Rods in a palletizing robot's linkage keep the gripper level. This one joins two parallel pins.

- Pins 728 mm apart, 20 mm in diameter, standing in from opposite sides.
- Each end turns on two taper roller bearings 32004 X (20 x 42 x 15 mm), 6 mm apart. The cups need a 42 mm bore, and the cage needs 2 mm of room.
- On the pin's side: a lip seal 28 x 38 x 5 mm, which runs on a 28 mm collar of the pin.
- On the other side: a cap with a 42 mm spigot 6.5 mm long, on a 0.5 mm shim, held by six M4 screws on a 53 mm circle.
- At rest with the full load, the rod carries up to about 0.7 kN. When a joint overruns into its stop, expect about 16 kN, push or pull.
- Hosed down regularly.
- 600 a year.

Seal, cage room, bearings, spacer, shim and cap add up to an eye 52 mm long, with a 2 mm lip behind the seal. Each eye is bored in steps of 42, 38 and 30 mm, all from its cap's side, so the seats share one set-up. As the pins enter from opposite sides, the two caps do too.

Ductile iron, sand-cast with cored eyes, stands the overrun without cracking. The eyes are 66 mm across, which leaves 12 mm of wall for the M4 threads.

The shank is 30 x 38 mm, with grooves 12 mm deep in both faces that leave a 14 mm web. Its weakest section, at the 5.5 mm holes, is about 750 mm², so 16 kN gives 21 MPa. Strength is ample.

The 5.5 mm holes screw the rod down for machining, and an M8 thread at mid-length takes an eye bolt.

CAD program (build123d, mm):

```python
"""Rod."""

import math
from bisect import bisect
from collections import namedtuple
from functools import cache
from itertools import accumulate
from typing import NamedTuple
from build123d import *

def sizes(**named):
    return namedtuple("Sizes", named)(**named)


LINK = 728  # pivot to pivot
DRAFT, STOCK = 1.5, 3  # castings
LEAD = 0.5  # lead-in chamfer
PITCH = {3: 0.5, 4: 0.7, 5: 0.8, 6: 1, 8: 1.25, 10: 1.5, 12: 1.75, 16: 1.5}  # M16 is a fine thread
TAP_DRILL = {3: 2.5, 4: 3.3, 5: 4.2, 6: 5, 8: 6.8, 10: 8.5, 12: 10.2, 16: 14.5}
DRILL_POINT = 140
ROD_PIVOT = sizes(
    bearing=sizes(bore=20, outside=42, wide=15, cup=12), abutment=sizes(shoulder=25, bore=36, cage=2),  # 32004 X
    seal=sizes(shaft=28, outside=38, wide=5), cap=sizes(diameter=64, thick=6, thread=4, circle=53, screws=6),
)
LIP = 2
SPACER = 6
CAP_SPIGOT = 6.5
SHIM = 0.5  # under each cap, picked at assembly to set the preload
EYE, ROD_SECTION, ROD_GROOVE = 33, sizes(high=30, wide=38), sizes(wide=11, deep=12)


def polar(radius, angle, about=(0, 0)):
    return about[0] + radius * math.cos(math.radians(angle)), about[1] + radius * math.sin(math.radians(angle))


def circle(diameter, count, start=0):
    return tuple(polar(diameter / 2, start + 360 * k / count) for k in range(count))


def up(z, x=0, y=0):
    return Plane((x, y, z), (1, 0, 0), (0, 0, 1))


def down(z, x=0, y=0):
    return Plane((x, y, z), (1, 0, 0), (0, 0, -1))


def outline(points, plane=Plane.XY, radius=0):
    """A polygon; a corner's third number, or else radius, rounds it."""
    with BuildSketch(plane) as sketch:
        with BuildLine():
            radii = [p[2] if len(p) > 2 else radius for p in points]
            if any(radii):
                FilletPolyline([p[:2] for p in points], radius=radii, close=True)
            else:
                Polyline([p[:2] for p in points], close=True)
        make_face()
    face = sketch.sketch.face()
    return face if face.normal_at().dot(plane.z_dir) > 0 else -face


def oblong(x0, x1, y0, y1, plane=Plane.XY, radius=0):
    return outline([(x0, y0), (x1, y0), (x1, y1), (x0, y1)], plane, radius)


def turned(points):
    """A half section of (radius, z) points, revolved about Z."""
    with BuildPart() as part:
        revolve(outline(points, Plane.XZ), Axis.Z)
    return part.part


def spool(radius, z0, z1, parting=0):
    """A cast boss through the parting, with stock on both ends."""
    return turned([(0, z0 - STOCK), (radius - 0.3, z0 - STOCK), (radius - 0.3 + lean(max(z1 - parting, parting - z0)), parting),
                   (radius - 0.3, z1 + STOCK), (0, z1 + STOCK)])


def bore_core(bore, z0, z1, x=0):
    """The core through a spool that is to be bored."""
    return Solid.make_cylinder(bore / 2 - STOCK, z1 - z0 + 2 * STOCK, up(z0 - STOCK, x))


def lean(height):
    return abs(height) * math.tan(math.radians(DRAFT))


def put(shape, *places, mode=Mode.ADD):
    with Locations(*places):
        add(shape, mode=mode)


def point(diameter):
    return diameter / 2 / math.tan(math.radians(DRILL_POINT / 2))


class Faced(NamedTuple):
    """A face milled in a circle."""

    plane: Plane
    radius: float
    rise: float = STOCK + 1

    spots = ((0, 0),)

    def tool(self):
        return Solid.make_cylinder(self.radius, self.rise)


class Seat(NamedTuple):
    """A stepped bore: (diameter, depth) from the mouth inward, with a lead-in."""

    plane: Plane
    steps: tuple
    spots: tuple = ((0, 0),)
    rise: float = 0
    lead: float = LEAD

    def tool(self):
        mouth = self.steps[0][0] / 2
        section = [(0, self.rise), (mouth + self.lead, self.rise)] + [(mouth, -self.lead)] * bool(self.lead)
        section.append((mouth, -self.steps[0][1]))
        for (_, shoulder), (diameter, depth) in zip(self.steps, self.steps[1:]):
            section += [(diameter / 2, -shoulder), (diameter / 2, -depth)]
        return turned([*section, (0, -self.steps[-1][1])])


class Tapped(NamedTuple):
    """Tapped holes, drilled three pitches past the thread, or on to the depth of a port."""

    plane: Plane
    spots: tuple
    thread: int
    depth: float
    port: float = 0

    @property
    def drilled(self):
        return self.port or self.depth + 3 * PITCH[self.thread]

    def tool(self):
        major, core = self.thread / 2, TAP_DRILL[self.thread] / 2
        return turned([(0, 1), (major, 1), (major, -self.depth), (core, -self.depth), (core, -self.drilled), (0, -self.drilled - point(2 * core))])


class Drilled(NamedTuple):
    """Plain holes, with a counterbore or spot face (diameter, height) that stands on the plane."""

    plane: Plane
    spots: tuple
    diameter: float
    depth: float
    sunk: tuple = ()
    reamed: bool = False
    through: bool = True
    lead: float = 0

    def tool(self):
        r = self.diameter / 2
        mouth = [(0, self.sunk[1]), (self.sunk[0] / 2, self.sunk[1]), (self.sunk[0] / 2, 0), (r, 0)] if self.sunk else [(0, 1), (r, 1)]
        if self.lead:
            mouth = [(0, 1), (r + self.lead + 1, 1), (r, -self.lead)]
        if self.through:
            return turned([*mouth, (r, -self.depth), (0, -self.depth)])
        pilot = r - 0.1  # a blind reamed hole ends in its drill's hole
        return turned([*mouth, (r, -self.depth), (pilot, -self.depth), (pilot, -self.depth - 1), (0, -self.depth - 1 - point(2 * pilot))])


def places(feature, lift=0):
    """Where each of a feature's holes lies, lift above its plane."""
    return [feature.plane.location * Pos(x, y, lift) for x, y in feature.spots]


def machine(*features):
    for feature in features:
        put(feature.tool(), *places(feature), mode=Mode.SUBTRACT)


def cap_spots(pivot):
    return circle(pivot.cap.circle, pivot.cap.screws, 180 / pivot.cap.screws)


def seal_room(pivot):
    """From the eye's open face to the first bearing."""
    return LIP + pivot.seal.wide + pivot.abutment.cage


def pivot_length(pivot):
    return seal_room(pivot) + 2 * pivot.bearing.wide + SPACER + SHIM + CAP_SPIGOT


def pivot_seat(plane, pivot):
    """Bearings, seal and lip, all bored from the cap's side."""
    length = pivot_length(pivot)
    return Seat(plane, ((pivot.bearing.outside, length - seal_room(pivot)), (pivot.seal.outside, length - LIP), (pivot.seal.shaft + 2, length + LEAD)))


def section(x, half, z0, z1, n, mid, slope):
    """The outline across X at x: widest at height mid, leaning in from there by slope. n: how full it is above and below, 2 for an ellipse."""
    edges = []
    for high, power in zip((z1 - mid, z0 - mid), n):
        inward = min(slope * abs(high), 0.6 * half)
        turns = [k * math.pi / 400 for k in range(401)]
        rise = [abs(math.sin(t)) ** (2 / power) if 0 < k < 400 else 0 for k, t in enumerate(turns)]
        fine = [Vector(x, (half - inward * r) * math.copysign(abs(math.cos(t)) ** (2 / power), math.cos(t)), mid + high * r) for t, r in zip(turns, rise)]
        run = [0, *accumulate((b - a).length for a, b in zip(fine, fine[1:]))]
        spots = [(bisect(run, s := run[-1] * k / 16) - 1, s) for k in range(1, 16)]
        points = [fine[0], *(fine[i] + (fine[i + 1] - fine[i]) * ((s - run[i]) / (run[i + 1] - run[i])) for i, s in spots), fine[-1]]
        ways = [Vector(0, -inward, way * high).normalized() * (run[-1] / 16) for way in (1, -1)]
        edges.append(Edge.make_spline(points, ways, parameters=list(range(17)), scale=False))
    return Wire(edges)


EYE_HALF = pivot_length(ROD_PIVOT) / 2


@cache
def rod_casting():
    high, wide = ROD_SECTION
    with BuildPart() as part:
        with BuildSketch() as plan:
            with Locations((LINK / 2, 0)):
                Rectangle(LINK, high)
            with Locations((0, 0), (LINK, 0)):
                Circle(EYE - 2)
            fillet(plan.vertices().filter_by(lambda v: abs(abs(v.Y) - high / 2) < 0.1), 40)
        extrude(amount=wide / 2, both=True, taper=DRAFT)
        fillet(part.edges().group_by(Axis.Z)[0] + part.edges().group_by(Axis.Z)[-1], 3)
        put(spool(EYE, -EYE_HALF, EYE_HALF), (0, 0), (LINK, 0))
        with BuildPart(mode=Mode.PRIVATE) as groove:
            extrude(oblong(EYE + 18, LINK / 2 - 11, -ROD_GROOVE.wide / 2, ROD_GROOVE.wide / 2, up(wide / 2 - ROD_GROOVE.deep), 4),
                    ROD_GROOVE.deep + 1, taper=-6)
            fillet(groove.edges().group_by(Axis.Z)[0], 2.5)
        put(groove.part, *[Pos(LINK * end, 0) * Rot(180 * flip, 0, 180 * end) for end in (0, 1) for flip in (0, 1)], mode=Mode.SUBTRACT)
    return part.part


ROD_CAP_PLANES = (up(EYE_HALF), down(-EYE_HALF, LINK))
ROD_FLATS = [Faced(plane, EYE + 2) for plane in (*ROD_CAP_PLANES, down(-EYE_HALF), up(EYE_HALF, LINK))]
ROD_SEATS = [pivot_seat(plane, ROD_PIVOT) for plane in ROD_CAP_PLANES]
ROD_LIFT = Tapped(up(ROD_SECTION.wide / 2), ((LINK / 2, 0),), 8, ROD_SECTION.wide + 3)  # for an eye bolt
ROD_HOLDS = Drilled(up(ROD_SECTION.wide / 2 - ROD_GROOVE.deep), ((2 * EYE, 0), (LINK - 2 * EYE, 0)), 5.5,
                    ROD_SECTION.wide - 2 * ROD_GROOVE.deep)  # to screw it down for machining
ROD_CAPS = [Tapped(plane, cap_spots(ROD_PIVOT), ROD_PIVOT.cap.thread, 9) for plane in ROD_CAP_PLANES]


def rod_cores():
    return [bore_core(ROD_PIVOT.seal.shaft + 2, -EYE_HALF, EYE_HALF, x) for x in (0, LINK)]


with BuildPart() as part:
    add(rod_casting())
    add(rod_cores(), mode=Mode.SUBTRACT)
    machine(*ROD_FLATS, *ROD_SEATS, *ROD_CAPS, ROD_LIFT, ROD_HOLDS)

result = part.part
```
